- Closes the left side of a barrow's tipping skip, which holds 180 kg of loose muck.
- Datum: underside of the floor's front edge, on the skip's middle line; y runs toward the pouring end.
- It is welded to a folded strip of 2 mm steel: a front wall leaning out by 10 degrees, a floor to y 497, then a face rising by 34 degrees to y 883. The inside radius at the front is 20.
- The rim line starts at y -82, height 463, and falls by 5 degrees toward the pouring end.
- The strip's edge is 336.5 from the middle up to 232 below the rim line, and 358.5 from 170 below it upward.
- The front wall's own rim reaches 386 from the middle.
- Tyres reach 430 from the middle; stay inside them.
- Forks and shovels hit the top edge. 25 a year.

Loose muck presses only lightly on the side; dents from forks are the real load. I use 1.5 mm S355, whose higher yield resists them at low weight, laser cut and folded.

The strip's stepped edge asks for a step in the side too. It leans by about 20 degrees and runs the whole length as a crease, which stiffens the flat sheet.

Along the top the sheet turns out by 26 and down by 21. Hands and tools meet a folded rim, not a cut edge, and the rim reaches the same 386 as the front wall's. Its lip runs on to close the corners. A similar rim stiffens the open mouth, where no wall ties the side.

Below and in front, the sheet stands 6 proud of the strip. That makes a corner for a fillet weld from outside, which suits thin sheet better than a butt joint and forgives small errors in the folds.

The model, in CadQuery:

```python
"""Skip side left."""

import cadquery as cq
from math import atan2, cos, degrees, radians, sin, tan

THIN = 1.5
SHEET = 2
SKIP_FLOOR_L = 497
SKIP_L = 883
SKIP_H = 463
SKIP_LEAN, POUR_ANGLE, RIM_FALL = 10, 34, 5
SKIP_HALF, SKIP_LOW_HALF, STEP_TOP, STEP_LOW = 360, 338, 170, 232
SKIP_RIM, SKIP_LIP, SKIP_PROUD, HEEL_R = 26, 21, 6, 20


def sind(a):
    return sin(radians(a))


def cosd(a):
    return cos(radians(a))


def tand(a):
    return tan(radians(a))


def wall(plane, corners, thickness):
    """A flat wall that stands on the plane, through corners (x, y), or (x, y, radius) where one is rounded."""
    body = cq.Workplane(plane).polyline([c[:2] for c in corners]).close().extrude(thickness)
    for x, y, radius in [c for c in corners if len(c) == 3]:
        middle = plane.toWorldCoords((x, y, thickness / 2)).toTuple()
        body = body.edges(cq.selectors.NearestToPointSelector(middle)).fillet(radius)
    return body


def setback(angle, radius):
    """How far a bend of that radius reaches along each wall from the sharp corner."""
    return radius * tand(abs(angle) / 2)


def fold(plane, a, b, angle, thickness):
    """A bend along the edge a-b of a wall, which lies left of that edge; a positive angle turns toward the wall's thickness.
    Gives the bend and the plane of the next wall: x from b to a, y away from the bend."""
    start, end, up = plane.toWorldCoords(a), plane.toWorldCoords(b), plane.zDir
    along = (end - start).normalized()
    outward = along.cross(up)
    height = 2 * thickness if angle > 0 else -thickness
    bend = (
        cq.Workplane(cq.Plane(start, along, outward))
        .rect((end - start).Length, thickness, centered=False)
        .revolve(abs(angle), (0, height, 0), (-1 if angle > 0 else 1, height, 0))
    )
    foot = start + along * (plane.origin - start).dot(along)
    normal = up * cosd(angle) - outward * sind(angle)
    return bend, cq.Plane(foot + (up - normal) * height, along * -1, normal)


RIM_START = (-SKIP_H * tand(SKIP_LEAN), SKIP_H)
STEP_ANGLE = degrees(atan2(SKIP_HALF - SKIP_LOW_HALF, STEP_LOW - STEP_TOP))


def rim_coords(y, z):
    """A point of the side view as distance along the rim and depth under it."""
    dy, dz = y - RIM_START[0], z - RIM_START[1]
    return dy * cosd(RIM_FALL) - dz * sind(RIM_FALL), -dy * sind(RIM_FALL) - dz * cosd(RIM_FALL)


def at_depth(start, angle, depth):
    """How far a line of the side view runs from start, at that angle to +y, until it is so deep under the rim."""
    return (rim_coords(*start)[1] - depth) / sind(angle + RIM_FALL)


def skip_side_plane(side):
    """The outer face of a side's upper wall, with x along the rim and the normal toward the left."""
    return cq.Plane((side * SKIP_HALF, *RIM_START), (0, cosd(RIM_FALL), -sind(RIM_FALL)), (-1, 0, 0))


def make_skip_side_right():
    """Stepped side with the rim along its top and down its mouth. It stands proud of the body, to take a fillet weld."""
    t, outer, proud = THIN, 2 * THIN, SKIP_PROUD
    upper = skip_side_plane(1)
    heel = (-proud * tand(45 - SKIP_LEAN / 2), -proud)
    toe = (SKIP_FLOOR_L + setback(POUR_ANGLE, proud), -proud)
    mouth = SKIP_L - 2 * SHEET
    lip = rim_coords(mouth, toe[1] + (mouth - toe[0]) * tand(POUR_ANGLE))
    top_end = rim_coords(mouth, RIM_START[1] - (mouth - RIM_START[0]) * tand(RIM_FALL) - outer / cosd(RIM_FALL))
    below_rim = rim_coords(mouth, RIM_START[1] - (mouth - RIM_START[0]) * tand(RIM_FALL) - (outer + t) / cosd(RIM_FALL))
    big, small = setback(STEP_ANGLE, outer), setback(STEP_ANGLE, t)

    def edge(start, angle, depth):
        run = at_depth(start, angle, depth)
        return rim_coords(start[0] + run * cosd(angle), start[1] + run * sind(angle))[0]

    def span(depth):
        return edge(toe, POUR_ANGLE, depth), edge(heel, 90 + SKIP_LEAN, depth)

    (far, near), crease = span(STEP_TOP), STEP_TOP - big
    side = wall(upper, [(span(outer)[1], outer), (top_end[0] - t, outer), (top_end[0] - t, below_rim[1]), below_rim, lip, (far, crease), (near, crease)], t)
    bend, step = fold(upper, (far, crease), (near, crease), STEP_ANGLE, t)
    (far_low, near_low), width = span(STEP_LOW), (STEP_LOW - STEP_TOP) / cosd(STEP_ANGLE) - big - small
    side = side.union(bend).union(wall(step, [(near, 0), (far, 0), (far_low, width), (near_low, width)], t))
    bend, lower = fold(step, (far_low, width), (near_low, width), -STEP_ANGLE, t)
    foot = [(u, d - STEP_LOW - small) for u, d in (rim_coords(*toe), rim_coords(*heel))]
    side = side.union(bend).union(wall(lower, [(near_low, 0), (far_low, 0), foot[0], (*foot[1], HEEL_R + SHEET + proud)], t))

    # rim along the top; its lip runs on to close both corners
    bend, rim = fold(upper, (0, outer), (top_end[0] - SKIP_LIP - 2 * outer, outer), -90, t)  # a slot lets the punch pass the mouth's lip
    a, b = (0, SKIP_RIM - t - outer), (t - top_end[0], SKIP_RIM - t - outer)
    side = side.union(bend).union(wall(rim, [(0, 0), (b[0], 0), b, a], t))
    bend, drop = fold(rim, a, b, -90, t)
    side = side.union(bend).union(
        wall(drop, [(SKIP_RIM - SHEET - 1.5, 0), (SKIP_RIM - SHEET - 1.5, SKIP_LIP - outer), (b[0] - t, SKIP_LIP - outer), (b[0] - t, 0)], t)
    )

    # rim down the mouth
    bend, post = fold(upper, below_rim, lip, -90, t)
    x1, x0 = [(upper.toWorldCoords(p) - post.origin).dot(post.xDir) for p in (below_rim, lip)]
    width, low_end = SKIP_RIM - t - outer, x0 - 16
    side = side.union(bend).union(wall(post, [(low_end, 0), (x1, 0), (x1, width), (low_end, width)], t))
    bend, inner = fold(post, (x1 - SKIP_LIP, width), (low_end, width), -90, t)
    length = SKIP_LIP - outer
    return side.union(bend).union(
        wall(inner, [(low_end, 0), (x1 - SKIP_LIP, 0), (x1 - SKIP_LIP, length, 2), (low_end, length, 2)], t)
    )


result = make_skip_side_right().mirror("YZ")
```
